Please design the pressure wall of a steriliser's lid. It closes a round steam chamber from above and is part of a lid that people lift by hand, so weight counts.

It stands on the flat top of a steel ring of 195.5 mm inside radius and is joined to it steam-tight. The inside should run on from the ring without a step. Heights are from the ring's top. Insulation 15 mm thick covers the outside, and ribs of the outer cover hang down to 111 mm. Two upright lugs, 8 mm thick, are welded to the outside at left and right, between 24 and 62 mm high; the lid hangs on them.

The steam reaches 2.8 bar and 142 °C, and the lid is proof-tested at 4.2 bar. Steam and condensate touch the inner face in every cycle. Nothing passes through the wall. Plan for 600 a year.

A flat plate of this radius would need 195.5 × √(0.75 × 0.28 / 150) = 7.3 mm at 150 MPa. A dome carries the pressure mostly as tension and manages with 3 mm, which saves weight at every lift.

It is spun from stainless 304, which stands the steam and welds to the ring. At 600 a year, spinning needs only a simple former. The finished dish is pickled.

The crown's inside radius is 320 mm, with a flat 40 mm across at the centre. A 40 mm knuckle leads into the rim. The flat sets the crown's arc 20 mm off the axis, so where it meets the knuckle, 175 mm out and at a slope of 29°, it counts as a sphere of 175 / sin 29° = 361 mm. The stress there is about 0.28 × 361 × 1.5 / (2 × 3) = 25 MPa, with 1.5 for the knuckle's shape. The proof test raises it to 38 MPa.

The last 8 mm are straight, so the weld stays off the knuckle, and the bore of 195.5 mm runs flush into the ring. With its insulation it reaches 101 mm, 10 mm below the ribs.

CAD program (CadQuery, mm):

```python
"""Lid dish, drawn upside down: z = 0 is its inner face at the centre, and the rim that stands on the ring lies at z = 83."""

from math import asin, cos, sin
import cadquery as cq

BORE_R = 195.5
DISHES, KNUCKLE_R, STRAIGHT = {"bottom": (60, 240, 5), "lid": (20, 320, 3)}, 40, 8  # radii of flat and crown, thickness
CROWN_ARC = {name: asin((BORE_R - flat - KNUCKLE_R) / (crown - KNUCKLE_R)) for name, (flat, crown, _) in DISHES.items()}
DISH_H = {name: crown - (crown - KNUCKLE_R) * cos(CROWN_ARC[name]) + STRAIGHT for name, (_, crown, _) in DISHES.items()}


def dish_points(name, out=0):
    """Ends of the flat, crown, knuckle and straight of a dish, so far outside its inner face."""
    (flat_r, crown_r, _), arc = DISHES[name], CROWN_ARC[name]
    return (
        (flat_r, -out),
        (flat_r + (crown_r + out) * sin(arc), crown_r - (crown_r + out) * cos(arc)),
        (BORE_R + out, DISH_H[name] - STRAIGHT),
        (BORE_R + out, DISH_H[name]),
    )


name = "lid"

t = DISHES[name][2]
flat, crown, knuckle, rim = dish_points(name)
flat_out, crown_out, knuckle_out, rim_out = dish_points(name, t)

result = (
    cq.Workplane("XZ")
    .moveTo(0, 0)
    .lineTo(*flat)
    .tangentArcPoint(crown, relative=False)
    .tangentArcPoint(knuckle, relative=False)
    .lineTo(*rim)
    .lineTo(*rim_out)
    .lineTo(*knuckle_out)
    .tangentArcPoint(crown_out, relative=False)
    .tangentArcPoint(flat_out, relative=False)
    .lineTo(0, -t)
    .close()
    .revolve(360, (0, 0), (0, 1))
)
```
